The tilt bearings of a welding positioner are screwed to the outside of two 10 mm steel side plates, four M12 screws each. Ten millimetres is too little thread, and nobody can hold a nut inside once the cradle is in. Design the threaded piece that takes one screw.

It sits in an 18.4 mm hole in the plate. The screw enters from outside and its tip reaches 15 mm in from the plate's outer face. The bearing's flange lies flat on that outer face, so nothing may stand proud there. On the inside, parts of the cradle swing past 8 mm from the plate. A separate ring takes the bearing's radial load; this piece sees the screw's pull, outwards, and its tightening torque. We need 1,600 a year.

The screw pulls outwards, so the piece should be caught from inside. I give it a 24 mm collar, 5 mm thick, that bears on the plate's inner face. The pull then goes into the plate by contact, and the weld mainly keeps the boss from turning. The collar leaves 3 mm to the passing cradle.

The shank is 18 mm, an easy fit in the hole, and 9.5 mm long. It ends half a millimetre below the outer face, so the bearing flange seats on the plate and not on the boss. Together that makes 14.5 mm of M12 thread, about 1.2 diameters, and the screw uses all of it.

S355 welds readily and is stronger in the thread than the plate. The boss is turned from bar as a plain solid and tapped through a jig after welding, so that heat and spatter can't spoil the thread or its position.

The model, in CadQuery:

```python
"""Bearing boss. z = 0 is the side plate's inner face."""

import cadquery as cq

BOSS_D = 18
BOSS_LONG = 9.5
BOSS_FLANGE_D = 24
BOSS_FLANGE_T = 5

result = (
    cq.Workplane("XY")
    .circle(BOSS_D / 2)
    .extrude(BOSS_LONG)
    .faces(">Z")
    .chamfer(0.5)
    .union(cq.Workplane("XY").circle(BOSS_FLANGE_D / 2).extrude(-BOSS_FLANGE_T))
    .cut(cq.Workplane("XY", origin=(0, 0, -BOSS_FLANGE_T)).circle(12 / 2).extrude(BOSS_FLANGE_T + BOSS_LONG))
)
```
